- Non-slip foot for a three-legged stool; 60,000 a year.
- Datum: a rivet in the leg, 51.1 mm above the floor. From there the leg runs outward and down at 52 degrees to the floor.
- It goes over a plastic cap on the leg's end. The cap is 20 mm wide in the leg's upright plane and 17.4 mm across it, narrows by 0.6 degrees per side, and runs from 10 to 43.5 mm beyond the rivet.
- A brace with a 7.5 mm end radius turns about the rivet and must stay free.
- Load: up to 630 N, with the heel and toe taking turns as the sitter leans.
- Folded, three feet come together, so keep it under 40 mm wide.
- Wood, carpet and wet stage floors. It must stay on when the stool is dragged, and leave no marks.

Rubber grips and grips again after a slide, and it can hold itself on by stretch. The pocket is 0.5 mm smaller than the cap on every side, so the foot is simply pushed on.

The shape is a wedge that turns the sloping leg into a flat sole. Its mouth starts 10 mm from the rivet, clear of the brace's end. The sole is 35 mm wide and reaches from about 7 to 51 mm outside the rivet, so the toe stands well out and steadies the stool. Inside its rounded edges about 38 × 28 mm bear on the floor: 630 N gives 0.6 MPa. Some 11 mm of rubber lie under the cap's lowest corner.

The upper end narrows to 25 mm, which leaves walls of about 4 mm round the cap's top; on the toe side the wall thins to about 3 mm at the cap's lower end. The foot is pressed in a mould that parts on the leg's upright plane, with a core for the pocket. Edges are rounded 3 mm so that they don't tear.

The model, in FreeCAD:

```python
"""Foot. A rubber wedge; its origin is the foot rivet."""

from math import radians, sin, tan
import FreeCAD as App
import Part
from FreeCAD import Vector

LEAST_DRAFT = 0.6
CORE_REACH = 70  # a side core runs right out of the piece
BAR_W, BAR_T = 15, 4
PIVOT_PLAY = 0.2
PIVOT_Z = 249
LEG_RUNS = ((84, 49), (56, 33), (132, 52))  # length and slope of each run, from hub rivet to foot rivet
LEG_TAIL = 41  # beyond the foot rivet
FOOT_SLOPE = LEG_RUNS[-1][1]
LEG_DROP = sum(run * sin(radians(slope)) for run, slope in LEG_RUNS)
BRACE_Z = PIVOT_Z - LEG_DROP
FOOT_MOUTH, FOOT_DEPTH, FOOT_TOP_W, FOOT_SOLE_W, FOOT_EDGE_R, TOE_SLOPE = 10, 28, 25, 35, 3, 55
FOOT_WAIST, FOOT_HEEL = (3, 24), 7  # outward from the foot rivet, and above the floor
TIP_WALL, TIP_FLOOR, FOOT_SQUEEZE = 2.5, 2.5, 0.5
CLEVIS_GAP = BAR_T + 2 * PIVOT_PLAY
LEG_AT_FOOT = CLEVIS_GAP / 2 + BAR_T / 2


def lean(depth, draft):
    return abs(depth) * tan(radians(draft))


TIP_X, TIP_Y = BAR_W / 2 + TIP_WALL, LEG_AT_FOOT + BAR_T / 2 + TIP_WALL
TIP_L = LEG_TAIL - FOOT_MOUTH + TIP_FLOOR
# the foot's mouth, from the foot rivet
TIP_PLACE = App.Placement(Vector(0, 0, 0), App.Rotation(Vector(0, 1, 0), FOOT_SLOPE - 90)) * App.Placement(
    Vector(0, 0, -FOOT_MOUTH), App.Rotation()
)


def prism(points, along):
    return Part.Face(Part.makePolygon(points + points[:1])).extrude(along)


def foot_pocket():
    x, y = (half - lean(TIP_L, LEAST_DRAFT) - FOOT_SQUEEZE for half in (TIP_X, TIP_Y))
    r = 1.5
    height = CORE_REACH + TIP_L
    grow = lean(height, LEAST_DRAFT)
    cx, cy = x - r, y - r  # centres of the rounded corners

    # two crossing wedges, with a quarter cone in each corner
    across = prism(
        [
            Vector(-cx, -y, 0),
            Vector(-cx, y, 0),
            Vector(-cx, y + grow, height),
            Vector(-cx, -y - grow, height),
        ],
        Vector(2 * cx, 0, 0),
    )
    along = prism(
        [
            Vector(-x, -cy, 0),
            Vector(x, -cy, 0),
            Vector(x + grow, -cy, height),
            Vector(-x - grow, -cy, height),
        ],
        Vector(0, 2 * cy, 0),
    )
    corners = []
    for turn, (sx, sy) in enumerate(((1, 1), (-1, 1), (-1, -1), (1, -1))):
        centre = Vector(sx * cx, sy * cy, 0)
        corner = Part.makeCone(r, r + grow, height, centre, Vector(0, 0, 1), 90)
        corner.rotate(centre, Vector(0, 0, 1), 90 * turn)
        corners.append(corner)

    pocket = across.multiFuse([along] + corners).removeSplitter()
    pocket.Placement = TIP_PLACE * App.Placement(Vector(0, 0, -TIP_L), App.Rotation())
    return pocket


outer, inner = (TIP_PLACE.multVec(Vector(way * FOOT_DEPTH / 2, 0, 0)) for way in (1, -1))
toe = outer.x + (outer.z + BRACE_Z) / tan(radians(TOE_SLOPE))
waist = Vector(FOOT_WAIST[0], 0, FOOT_WAIST[1] - BRACE_Z)

side = prism(
    [inner, waist, Vector(FOOT_HEEL, 0, -BRACE_Z), Vector(toe, 0, -BRACE_Z), outer],
    Vector(0, 2 * FOOT_SOLE_W, 0),
)
side.translate(Vector(0, -FOOT_SOLE_W, 0))
waist_edge = min(side.Edges, key=lambda e: (e.CenterOfMass - waist).Length)
side = side.makeFillet(25, [waist_edge])

front = prism(
    [
        Vector(-toe, -FOOT_SOLE_W / 2, -BRACE_Z),
        Vector(-toe, FOOT_SOLE_W / 2, -BRACE_Z),
        Vector(-toe, FOOT_TOP_W / 2, outer.z),
        Vector(-toe, -FOOT_TOP_W / 2, outer.z),
    ],
    Vector(2 * toe, 0, 0),
)

foot = side.common(front)
edges = [
    e
    for e in foot.Edges
    if abs(e.CenterOfMass.y) > 1 or not inner.x + 1 < e.CenterOfMass.x < FOOT_HEEL - 1
]
foot = foot.makeFillet(FOOT_EDGE_R, edges).cut(foot_pocket())

result = foot
Part.show(result)
```
